This disc locks the height of a lifting head: a hand lever presses it, with its lining, against the side of a pulley. It must slide but not turn. Distances run from its lining face, away from the pulley.

- Lining ring, 77 × 57 × 2 mm, bonded to the face.
- Fixed axle through the middle, 14.95 mm.
- Return spring round the axle: 20 mm outside, 16 mm long when fitted. It pushes off a bearing ring 4 mm in front of the lining face.
- Housing wall from 21.5 to 27.5 mm, with a 28.6 mm hole on the axis and two 8.5 mm holes at 28 mm radius.
- The lever presses through a 25 mm disc spring outside that wall, and must still do so with the lining worn away.
- Clamp force 1.4 kN; brake torque 19 N m.
- 60 a year.

The shape is a flange for the lining and a hub that brings the lever's force through the wall. Both are round, so it is turned from a sawn slug of free-cutting steel and zinc plated.

The flange is 78 × 8 mm, just larger than the lining. The hub is 27.9 mm, free in its 28.6 mm hole, and 29.5 mm long. It stands 2 mm out of the wall, so the disc spring stays outside the wall until the lining's full 2 mm are worn away.

Two reamed holes take pressed 8 mm pins, which slide in the wall's holes and stop the disc from turning. Each carries 19 N m / 56 mm = 340 N.

The spring needs 16 mm and has 4 mm in front of the face, so its pocket is 12 mm deep and 22 mm wide. The rest of the bore is 15.1 mm and guides the disc on the axle.

The part in FreeCAD (millimetres):

```python
"""Brake disc."""

import FreeCAD as App
import Part
from FreeCAD import Vector

B6302_BORE = 15
LEAD_IN = 0.5
PIN_TIGHT = 0.02
UP = Vector(0, 0, 1)
BOTH = (-1, 1)
BRAKE_D = 78
BRAKE_T = 8
BRAKE_HUB_D = 28
BRAKE_L = 29.5
BRAKE_PIN_R = 28
BRAKE_PIN_D = 8
SPRING_POCKET_D = 22
SPRING_POCKET = 12


def stepped(start, *steps, lead=LEAD_IN, inside=False):
    """The (radius, z) line of a shaft or bore through (diameter, to z) steps, with every outer corner chamfered."""
    line, way = [], 1 if inside else -1
    for k, (d, end) in enumerate(steps):
        edge = [not 0 <= n < len(steps) or way * (steps[n][0] - d) > 2 * lead for n in (k - 1, k + 1)]
        line += [(d / 2 + way * lead, start), (d / 2, start + lead)] if edge[0] else [(d / 2, start)]
        line += [(d / 2, end - lead), (d / 2 + way * lead, end)] if edge[1] else [(d / 2, end)]
        start = end
    return line


def bored(start, *steps, lead=LEAD_IN):
    return stepped(start, *steps, lead=lead, inside=True)


def section(outside, inside):
    """Half the section of a round piece about z."""
    points = [Vector(r, 0, z) for r, z in outside + inside[::-1]]
    return Part.Face(Part.makePolygon(points + points[:1]))


BRAKE_OUT = stepped(0, (BRAKE_D, BRAKE_T), (BRAKE_HUB_D - 0.1, BRAKE_L))
BRAKE_IN = bored(0, (SPRING_POCKET_D, SPRING_POCKET), (B6302_BORE + 0.1, BRAKE_L))
BRAKE_HOLES = [
    Part.makeCylinder((BRAKE_PIN_D - PIN_TIGHT) / 2, BRAKE_T, Vector(s * BRAKE_PIN_R, 0, 0), UP)
    for s in BOTH
]

part = section(BRAKE_OUT, BRAKE_IN).revolve(Vector(0, 0, 0), UP, 360)
part = part.cut(BRAKE_HOLES)

result = part
Part.show(result)
```
